A steel M8 nut, 13 mm across flats, pulls with 11.9 kN on a jaw of glass-filled polyamide that can bear about 70 MPa, so the load must be spread inside the moulding; 200,000 a year. With the nut's bearing face as datum, the bolt passes through the middle, and a spring of 10.6 mm outside diameter and 0.8 mm wire, in an 11 mm bore, presses on the far side of this part. Metal blades run past on both sides, 9.5 mm off the axis; their edges lie 7.4 mm below the datum in the middle, rise to 6 mm below it 10 mm further along, and need at least 3.5 mm of plastic over them. Outside the nut's socket the jaw's surface is only 1.2 to 1.8 mm below the datum, and the part must stay covered there.

Straight on the plastic, the nut's bearing face, 12.8 mm across inside its chamfer, would have 34 mm² round the 11 mm bore, or 350 MPa. A ring 20.5 mm across has about 222 mm², which brings it down to 53.

It is 3.4 mm thick, which leaves at least 3.7 mm of plastic to the blades. A plain disc of that size would break through the jaw's surface beside the socket, so it is a cone: 13.6 mm across under the nut, widening to a rim only 0.7 mm thick. The rim's top is 2.7 mm below the nut's face, with 1 to 1.5 mm of plastic over it. The 8.4 mm bore clears the bolt and still supports the whole coil of the spring.

I have it cold headed from C10C, pierced and zinc plated. There is no undercut, and the rim is rounded 0.2 mm where it would otherwise cut into the plastic.

The part in CadQuery (millimetres):

```python
"""Nut seat. Z = 0 is the broad face, on the spring's side; the nut bears on the small face, at Z = 3.4."""

import cadquery as cq

WASHER_BORE = 8.4
NUT_SEAT_D, NUT_SEAT_TOP_D, NUT_SEAT_T, NUT_SEAT_RIM = 20.5, 13.6, 3.4, 0.7


def nut_seat_section():
    return (  # spreads the nut's load out to the blades
        cq.Sketch()
        .polygon([
            (WASHER_BORE / 2, 0),
            (NUT_SEAT_D / 2, 0),
            (NUT_SEAT_D / 2, NUT_SEAT_RIM),
            (NUT_SEAT_TOP_D / 2, NUT_SEAT_T),
            (WASHER_BORE / 2, NUT_SEAT_T),
            (WASHER_BORE / 2, 0),
        ])
        .vertices(">X")
        .fillet(0.2)
    )


section = nut_seat_section()

result = cq.Workplane("XZ").placeSketch(section).revolve(360, (0, 0, 0), (0, 1, 0))
```
